The middle segment of a robot's thumb needs a soft belly to press objects against the fingers. Take the segment's rear joint axis as datum. Its underside is flat, 6.5 mm below that axis, about 19 mm wide at the rear and 17 mm at the front, and open along the middle by a channel 12.5 mm wide. Links move in that channel, as near as 0.3 mm above the underside. The underside ends about 15.5 mm from the datum, where it makes way for the next segment's ears. The next joint's axis is 25 mm from the datum. Both joints must fold freely, so the belly has to stay between 0 and 22 mm from the datum. At the thumb's peak torque of 1.8 Nm it presses with about 45 N, on goods that may be oily. One goes in each hand, 12,000 a year.

NBR stands up to oil, and a press mould gives this shape in one shot: a flat top to lie on the segment and a full, rounded belly below.

The pad runs from 2.2 to 20.5 mm, inside the room that the joints leave. It is about 6.5 mm deep near the rear and tapers to about 3.8 mm where the front begins to round off, so the thumb slims toward its tip. At 18 mm wide it is about as wide as the underside: 0.4 mm inside its edges at the rear, and 0.3 mm past them at the front.

The channel leaves only the two rims to carry it, each about 2.7 mm wide and 13 mm long under the pad. The front 5 mm of the pad hangs free past them.

Rubber alone is too soft to bridge the channel: about 5.5 mm thick, with a modulus near 4 MPa, it sinks 45 × 12.5³ / (48 × 4 × 13 × 5.5³ / 12) = 2.5 mm under a load in its middle, and meets the links. So a plate of hard stainless steel 301, 17.2 × 16.6 × 0.5 mm with its corners rounded to 1.5 mm, lies flush in the pad's top. It is primed and laid in the press mould, where the rubber is vulcanised to it; the program draws the rubber, with the recess that the plate fills. The plate ends 0.5 to 0.7 mm inside the pad's edge, so that rubber covers the steel's edge. It sags 45 × 12.5³ / (48 × 190,000 × 13 × 0.5³ / 12) = 0.07 mm, which keeps it off the links, and backs the free front too. It reaches over about 2 mm of each rim, which sees 45 / (2 × 2 × 13) = 0.87 MPa.

Both ends are rounded over 2.5 mm, so no square edge meets an object as the joints fold.

The part in CadQuery (millimetres):

```python
"""Thumb pad: the rubber, with a recess for its steel plate. X runs from the segment's rear joint axis toward the next joint; Z = 0 is the pad's flat top, 6.5 below that axis."""

import math
import cadquery as cq

DRAFT = 1  # degrees, on die-cast and moulded walls
THUMB_FLOOR = 6.5  # from the joint axis down to the pad's flat top
THUMB_PAD = [(2.2, 9, 13.6), (11, 9, 11.6), (20.5, 8.8, 9.8)]
THUMB_PLATE, PLATE_CORNER = (17.2, 16.6, 0.5), 1.5  # the steel plate that the rubber is vulcanised to: long, wide, thick; it bridges the segment's channel


def tan(degrees):
    return math.tan(math.radians(degrees))


def arch(x, half, low, slope, power=3, count=12):
    """The outline across X at x: half wide to each side at Z = 0, reaching down to low. power: 2 an ellipse, 6 nearly square. It leans in by slope."""
    lean, turns = min(slope * abs(low), 0.6 * half), [k * math.pi / 200 for k in range(201)]
    rise = [abs(math.sin(t)) ** (2 / power) if 0 < k < 200 else 0 for k, t in enumerate(turns)]
    across = [(half - lean * r) * math.copysign(abs(math.cos(t)) ** (2 / power), math.cos(t)) for t, r in zip(turns, rise)]
    fine = [(v, r * low) for v, r in zip(across, rise)]
    run = [0]
    for a, b in zip(fine, fine[1:]):
        run.append(run[-1] + math.dist(a, b))
    points = [fine[0]]
    for k in range(1, count):
        s = run[-1] * k / count
        i = sum(r <= s for r in run) - 1
        t = (s - run[i]) / (run[i + 1] - run[i])
        points.append([a + (b - a) * t for a, b in zip(fine[i], fine[i + 1])])
    points.append(fine[-1])
    ways = [cq.Vector(0, -lean, way * low).normalized() * (run[-1] / count) for way in (1, -1)]
    return cq.Edge.makeSpline([cq.Vector(x, *p) for p in points], tangents=ways, parameters=list(range(count + 1)), scale=False)


def section(x, half, low, slope):
    flat_top = cq.Edge.makeLine(cq.Vector(x, -half, 0), cq.Vector(x, half, 0))
    return cq.Wire.assembleEdges([arch(x, half, low, slope), flat_top])


def rounded(row, following, depth):
    """Rows that close an end over depth, as a barrel about Y."""
    out = []
    for f in (0.12, 0.2, 0.3, 0.4, 0.5, 0.6, 0.7, 0.8, 0.87, 0.93, 0.97, 0.99, 1):
        share = depth * (1 - math.sqrt(1 - f * f)) / (following[0] - row[0])
        x, half, low, high = (a + (b - a) * share for a, b in zip(row, following))
        out.append((x, half, low * f, high * f))
    return out


def even(rows, count):
    """Rows at even steps, on curves that pass through the given ones and never overshoot them."""
    steps = [math.hypot(b[0] - a[0], max(abs(v - u) for u, v in zip(a[1:], b[1:]))) for a, b in zip(rows, rows[1:])]
    rates = [[(v - u) / h for u, v in zip(a, b)] for a, b, h in zip(rows, rows[1:], steps)]
    slopes = [rates[0], *([2 * p * q / (p + q) if p * q > 0 else 0 for p, q in zip(a, b)] for a, b in zip(rates, rates[1:])), rates[-1]]
    out = []
    for i in range(count):
        s, k = i * sum(steps) / (count - 1), 0
        while k < len(steps) - 1 and s > steps[k]:
            s, k = s - steps[k], k + 1
        t, h = s / steps[k], steps[k]
        out.append([
            (1 + 2 * t) * (1 - t) ** 2 * a + t * (1 - t) ** 2 * h * p + t * t * (3 - 2 * t) * b + t * t * (t - 1) * h * q
            for a, b, p, q in zip(rows[k], rows[k + 1], slopes[k], slopes[k + 1])
        ])
    return out


def body(rows, depth, count):
    """A smooth solid along X below Z = 0, through rows (x, half, low, high), its ends rounded over depth. high only helps to space the sections."""
    rows = rounded(rows[0], rows[1], depth) + rows[1:]
    rows = rows[:-1] + rounded(rows[-1], rows[-2], -depth)[::-1]
    rows = even(rows, count)
    near = [(rows[max(k - 1, 0)], rows[min(k + 1, len(rows) - 1)]) for k in range(len(rows))]
    steep = [min(math.hypot(1, abs(b[1] - a[1]) / (b[0] - a[0])), 4) for a, b in near]
    return cq.Solid.makeLoft([section(x, half, low, tan(1.5 * DRAFT) * s) for (x, half, low, _), s in zip(rows, steep)])


def make_thumb_pad():
    rows = [(x, half, -deep + THUMB_FLOOR, 5) for x, half, deep in THUMB_PAD]
    (long, wide, thick), middle = THUMB_PLATE, (THUMB_PAD[0][0] + THUMB_PAD[-1][0]) / 2
    # the plate's recess, cut from above the flat top
    recess = (
        cq.Workplane("XY", origin=(middle, 0, -thick))
        .rect(long, wide)
        .extrude(2 * thick)
        .edges("|Z")
        .fillet(PLATE_CORNER)
    )
    return cq.Workplane(obj=body(rows, depth=2.5, count=16)).cut(recess)


result = make_thumb_pad()
```
